Wanted: the bearing for the link pivots of a robot's claw. There are eight in each claw, so 80 a year.

- An 8 mm steel pin (7.96) stands fixed between two plates whose inner faces are 45 apart.
- An aluminium link, 10 thick, swings on it midway between the plates. Its reamed hole is 12.00. The bearing turns with the link and must keep it at that height.
- The link swings through 67°, slowly and a few times an hour.
- When the claw strikes the ground, the link tips on the pin with up to 20 Nm.
- Fingers must not wobble, and nobody will grease the pivots.
- Rain and grit.

Tipping settles the length. A bearing only as long as the link is thick would see 6 × 20,000 / (8 × 10²) = 150 MPa at its edges, far too much for bronze. Over the whole gap the same moment gives 7.5 MPa. So the sleeve is 44.6 long, and 0.2 mm of play remains at each plate.

That length also holds the link at its height. One half is 15 across and ends in a shoulder at the link's face. The seat is 12.04 and is pressed into the 12.00 hole. The far half is 11.7, so it slips through the hole before the seat begins to bite.

Phosphor bronze bears dry, slow swinging on steel. The sleeve is turned, its 8 mm bore reamed and the piece parted off, all from one end of the bar.

CAD program (FreeCAD, mm):

```python
"""Claw sleeve. Pressed into a link up to its shoulder; it spans the gap between the plates"""

import FreeCAD as App
import Part
from FreeCAD import Vector

TUBE = 45
LINK_T = 10
PIVOT_D = 8
CLAW_SLEEVE_D = 12


def turned(profile):
    """Revolves a profile of (diameter, z) about z."""
    points = [Vector(d / 2, 0, z) for d, z in profile]
    face = Part.Face(Part.makePolygon(points + points[:1]))
    return face.revolve(Vector(0, 0, 0), Vector(0, 0, 1), 360)


end, seat, tight = TUBE / 2 - 0.2, LINK_T / 2, CLAW_SLEEVE_D + 0.04
part = turned([(PIVOT_D, -end), (15, -end), (15, -seat), (tight, -seat), (tight, seat), (CLAW_SLEEVE_D - 0.3, seat + 1), (CLAW_SLEEVE_D - 0.3, end), (PIVOT_D, end)])

result = part
Part.show(result)
```
